The removable hood of a patrol robot ends at the stern, just above the fixed tail panel. Something must back up that joint, keep rain out, and hold the hood's two rear screws.

Datum: middle of the tail panel's top edge.
- Tail panel: ABS, 3 mm, flat inside over a width of 394 mm.
- The hood's stern, also 3 mm ABS, starts 1.2 mm above that edge, with its inner face in line with the tail's.
- Two M4 × 8 screws from outside, 150 mm to each side and 8 mm above the edge. They are undone at every service.
- A hand may pull at the stern with 100 N.
- 200 robots a year.

A flat strip behind both panels does all three jobs. It is ABS, so it bonds well to the ABS tail and moves with it in heat.

It is 390 × 30 mm and straddles the edge. The lower 15 mm is the glued lap. A rearward pull presses it against the tail, but acts at the screws, 15.5 mm above the lap's middle, and so peels its lower edge. If one screw takes all 100 N and only 60 mm of the lap helps, that is 1550 N mm on 60 × 15² / 6 = 2250 mm³, or 0.69 MPa, less 0.11 MPa of direct pressure: about 0.6 MPa, where a sound ABS bond holds several. The upper 15 mm stands behind the hood, so water that enters the 1.2 mm joint meets a wall.

Threads cut in ABS would not last through repeated service, so two 5 mm holes take pressed-in M4 inserts. The 6 mm thickness gives them their full length, and the screws reach 5 mm into them. The outline and 3 mm corners are routed from sheet; a laser would melt and char ABS this thick, and the fumes contain hydrogen cyanide.

CAD program (build123d, mm):

```python
"""Tail lip. y runs up from the tail panel's top edge, z toward the outside; the face at z = 6 lies on the panels' inner faces."""

import math
from collections import namedtuple
from build123d import *

Bore = namedtuple("Bore", "at along d depth kind countersink", defaults=("drill", 0))
DOWN = (0, 0, -1)
SIDES = (-1, 1)
PITCH = {2: 0.4, 2.5: 0.45, 3: 0.5, 4: 0.7, 5: 0.8, 6: 1, 8: 1.25, 12: 1.75, 16: 2}  # ISO 261 coarse


def tan(angle):
    return math.tan(math.radians(angle))


def holes_at(points, z, d, depth, kind="drill", sunk=0, along=DOWN):
    return [Bore((*p, z), along, d, depth, kind, sunk) for p in points]


TAIL_Z = (141, 449)
TAIL_LIP, STERN_Z, STERN_Y = (390, 30, 6), 457, 150  # the stern of the deck laps this lip and is screwed to it
TAIL_LIP_HOLES = holes_at([(s * STERN_Y, STERN_Z - TAIL_Z[1]) for s in SIDES], TAIL_LIP[2], 5, TAIL_LIP[2])


def spot(at, way, x=None):
    """A place whose z points along way."""
    return Plane(origin=at, z_dir=way, x_dir=x).location


def oblong(length, width, radius=0, centre=(0, 0), plane=Plane.XY):
    with BuildSketch(plane) as sketch:
        with Locations(centre):
            if length == width <= 2 * radius:
                Circle(length / 2)
            elif 2 * radius >= min(length, width):
                SlotOverall(max(length, width), min(length, width), rotation=90 * (width > length))
            elif radius:
                RectangleRounded(length, width, radius)
            else:
                Rectangle(length, width)
    return sketch.sketch


def drilled(holes):
    """Cuts holes; a blind thread is drilled three pitches deeper and ends in the drill's point."""
    cutters = []
    for hole in holes:
        r, lead = hole.d / 2, hole.d / 4
        mouth = [(hole.countersink / 2, -lead), (hole.countersink / 2, 0), (r, hole.countersink / 2 - r)] if hole.countersink else [(r, -lead)]
        floor = [(0, hole.depth)]
        if hole.kind == "blind tap":
            core, deep = r - PITCH[hole.d] / 2, hole.depth + 3 * PITCH[hole.d]
            floor = [(core, hole.depth), (core, deep), (0, deep + core * tan(31))]
        elif "blind" in hole.kind:
            core, deep = r - 0.1 * ("ream" in hole.kind), hole.depth + 0.8
            floor = [(core, hole.depth)] * (core < r) + [(core, deep), (0, deep + core * tan(31))]
        section = Face(Wire.make_polygon([(u, 0, v) for u, v in [(0, -lead), *mouth, (r, hole.depth), *floor]]))
        cutters.append(spot(hole.at, hole.along) * Solid.revolve(section, 360, Axis.Z))
    add(cutters, mode=Mode.SUBTRACT)


def slab(length, width, height, radius=0, centre=(0, 0), z=0, mode=Mode.ADD):
    extrude(oblong(length, width, radius, centre, Plane.XY.offset(z)), height, mode=mode)


size = TAIL_LIP
radius = 3
holes = TAIL_LIP_HOLES
centre = (0, 0)

with BuildPart() as piece:
    slab(*size, radius, centre)
    if holes:
        drilled(holes)

result = piece.part
```
